Sheet metal is pushed over the lower jaw of our portable brake all day, often with grit under it. The jaw is extruded aluminium, 3,200 mm long, and needs a replaceable sliding surface over that whole length.

Take the bend edge as y = 0 and the sheet's underside as z = 0, with y rearward. The jaw's deck lies at z = -0.5 and reaches from y = 0.6 to 71. Both long edges are undercut at 45 degrees and rounded to 0.7 mm. Below them there is free room down to z = -5 in front and z = -4 behind.

The painted face must stay unmarked, so nothing may stand above z = 0. When a full-length sheet is folded, its tail presses down with 5.9 kN along a line 25 mm behind the edge. The machine stands in rain. We build 2,000 a year, one piece in each.

Grit under a sliding sheet would score bare aluminium, and the scored deck would then mark the paint. A skin of 304 stainless is harder and needs no coating that could rub off in the rain.

It is 0.5 mm thick, which brings the deck up to the sheet's plane. That is enough, because the deck backs it everywhere: the tail's 5.9 kN over 3,200 mm is only 1.8 N/mm, and it goes straight through into the jaw.

The section is constant over 3,200 mm, so it is roll-formed from strip. Both edges turn down and back by 135 degrees, with an inside radius of 0.7 mm, and follow the jaw's undercuts. These lips end about 3.6 mm below the sheet, inside the room in front and behind. They hold the skin down without screws or glue, so no head stands in the sheet's way, and a worn skin slides out endwise once its crimped ends are opened.

CAD program (OpenSCAD, mm):

```openscad
// Wear plate. A stainless skin on the bed, hooked over both edges of the deck.

$fn = 96;

LENGTH = 3200;
BED_TIP = -0.4;
BED_LAND = 72;
BED_FRONT_SLOPE = 45;
LINER = 0.5;
LIP_RADIUS = 0.7;
WEAR_LIP = 4.5;

half = LINER / 2;
beyond = half / tan(BED_FRONT_SLOPE / 2);
front = [BED_TIP - beyond, -half];
rear = [BED_LAND + beyond, -half];

// Both skins of a bend turn about the same centre.
bend_inset = LIP_RADIUS / tan(BED_FRONT_SLOPE / 2);
front_bend = [BED_TIP + bend_inset, -LINER - LIP_RADIUS];
rear_bend = [BED_LAND - bend_inset, -LINER - LIP_RADIUS];

// The point that lies so far along a slanted line, and so far to its left.
function step(start, angle, along, aside = 0) =
    start + along * [cos(angle), sin(angle)] + aside * [-sin(angle), cos(angle)];

function arc(centre, r, from, to) =
    let (n = ceil($fn * abs(to - from) / 360))
    [for (i = [0:n]) let (a = from + (to - from) * i / n) centre + r * [cos(a), sin(a)]];

// One skin of the bent strip, from the front lip to the rear lip;
// side is 1 for the outer skin and -1 for the inner one.
function skin(side) =
    let (r = LIP_RADIUS + half + side * half)
    concat(
        [step(front, -BED_FRONT_SLOPE, WEAR_LIP, -side * half)],
        arc(front_bend, r, 270 - BED_FRONT_SLOPE, 90),
        arc(rear_bend, r, 90, BED_FRONT_SLOPE - 90),
        [step(rear, BED_FRONT_SLOPE, -WEAR_LIP, -side * half)]
    );

function reversed(points) = [for (i = [len(points) - 1:-1:0]) points[i]];

// The section of the bent strip.
module folded() {
    polygon(concat(skin(1), reversed(skin(-1))));
}

rotate([90, 0, 90])
    linear_extrude(height = LENGTH, center = true)
        folded();
```
